- The visible face of a stage light's LED array. It holds 54 lenses down through a foam sheet and lets their light out.
- Lens rims are 20 mm across. From the centre: 6 at radius 21.5 (first at 30°), 12 at 41.5 (15°), 18 at 62.5 (10°), 18 at 80.5 (0°).
- It rests on 13 pillars with M3 threads: one central, six at radius 51 (0°), six at 87.5 (30°).
- The foam pushes with a few newtons at each lens.
- The housing is 97 mm in radius inside, widening to 110 in a cheek at each side, and opens in front to a radius of 90, about 17 mm ahead of the plate; no gap should show there.
- Stray reflections are unwelcome, and the light's mass is limited.
- 20,000 a year.

The plate is a perforated disc that mustn't bulge between its pillars. I use 1.5 mm aluminium 5052-H32: about 60 g, where the same plate in steel weighs about 180 g.

Its radius is 96 mm. That leaves 1 mm to the housing above and below, but up to 14 mm in the cheeks. It laps 6 mm behind the front opening, which hides the edge from straight ahead only: with the lip 17 mm in front, anyone more than about 20° off the beam (arctan 6/17) sees past the edge into the gap. The plate needs its 1 mm of play and can't close that gap itself, so I ask the designer of the black foam sheet under it to cut the sheet out to the housing wall all round: 97 mm in radius above and below, 110 mm in the cheeks. Past the plate's edge one then sees only black foam.

Each lens looks through an 18 mm hole. The 20 mm rim can't pass it, so the plate holds the lens even if the foam tires. The closest holes leave a web of 3.5 mm, more than twice the thickness, which lets one compound die pierce all the holes and blank the outline in a single stroke. Screw holes are 3.4 mm for M3.

Black powder coat on both faces cuts reflections.

The part in CadQuery (millimetres):

```python
"""Front plate."""

import math
import cadquery as cq


def polar(radius, degrees):
    return radius * math.cos(math.radians(degrees)), radius * math.sin(math.radians(degrees))


M3_HOLE = 3.4
PLATE_R = 96
PLATE_T = 1.5
CUSHION_HOLE = 17.6
LED_RINGS = [(6, 21.5, 30), (12, 41.5, 15), (18, 62.5, 10), (18, 80.5, 0)]  # count, radius, first angle
LED_PLACES = [(radius, first + 360 * k / count) for count, radius, first in LED_RINGS for k in range(count)]
LEDS = [polar(*place) for place in LED_PLACES]
PLATE_PILLARS = [(0, 0), *(polar(radius, first + 60 * k) for radius, first in ((51, 0), (87.5, 30)) for k in range(6))]

result = (
    cq.Workplane("XY")
    .circle(PLATE_R)
    .extrude(PLATE_T)
    .faces(">Z")
    .workplane(origin=(0, 0, PLATE_T))
    .pushPoints(PLATE_PILLARS)
    .hole(M3_HOLE)
    .faces(">Z")
    .workplane(origin=(0, 0, PLATE_T))
    .pushPoints(LEDS)
    .hole(CUSHION_HOLE + 0.4)
)
```
